The middle coil of a three-phase transformer surrounds two equal magnetic stacks with an air duct between them. This part is one stack; 600 are needed a year.

- It carries a peak flux of 24.8 mWb at 50 Hz, along its length, at no more than 1.7 T.
- The yokes above and below lie 790 apart. Each has a 90° V notch, 115 wide and 57.5 deep, in the edge that faces the limb.
- From layer to layer the notch moves sideways by 0, ±3 and ±6. In any one layer the upper and lower notches move opposite ways.
- Room for the stack's depth is 137, from the duct to the 12 thick insulation on a steel tie plate; the yokes will follow the depth chosen.
- No-load loss is paid for over the product's life.

The flux runs one way along the limb, which suits grain-oriented steel, sheared with its grain lengthwise and stacked.

The notches set a width of 115. A depth of 137 fills the room, and with about 96% steel gives 151 cm², so the density is 0.0248 / 0.0151 = 1.64 T, inside the limit.

Both ends are pointed at 45° to fill the notches, 905 from tip to tip. The flux then turns into the yokes across a long slanting joint instead of a square one.

The tips shift in five steps of 3, opposite ways at the two ends, as the notches do. Each joint is therefore bridged by the sheets beside it. The stack has no bolt holes, which would narrow the steel and raise the density locally.

CAD program (build123d, mm):

```python
"""Centre limb."""

from build123d import *

SIDES = (-1, 1)
LIMB_W = 115
STACK_T = 137
LAP_STEPS, LAP_STEP = 5, 3
WINDOW_Z0, WINDOW_H = 205, 790
WINDOW_Z1 = WINDOW_Z0 + WINDOW_H
CORE_Z0, CORE_Z1 = WINDOW_Z0 - LIMB_W, WINDOW_Z1 + LIMB_W


def step_lapped(sheet, width, height):
    """A stack square to y. sheet(shift) gives the corners of a sheet at one step of the lap; the crop to the core's outline, 1020 high, leaves this limb's tips whole."""
    # The five steps come round every ten sheets, and are drawn as five packets
    packet = STACK_T / LAP_STEPS
    with BuildPart() as stack:
        for k in range(LAP_STEPS):
            with BuildSketch(Plane.XZ.offset(k * packet - STACK_T / 2)):
                Polygon(*sheet((k - LAP_STEPS // 2) * LAP_STEP), align=None)
                Rectangle(width, height, mode=Mode.INTERSECT)
            extrude(amount=packet)
    return stack.part


w, h = LIMB_W / 2, WINDOW_H / 2

def sheet(shift):
    return [(s * x, s * z) for s in SIDES for x, z in ((w, h + shift), (shift, h + w), (-w, h - shift))]

result = step_lapped(sheet, LIMB_W, CORE_Z1 - CORE_Z0)
```
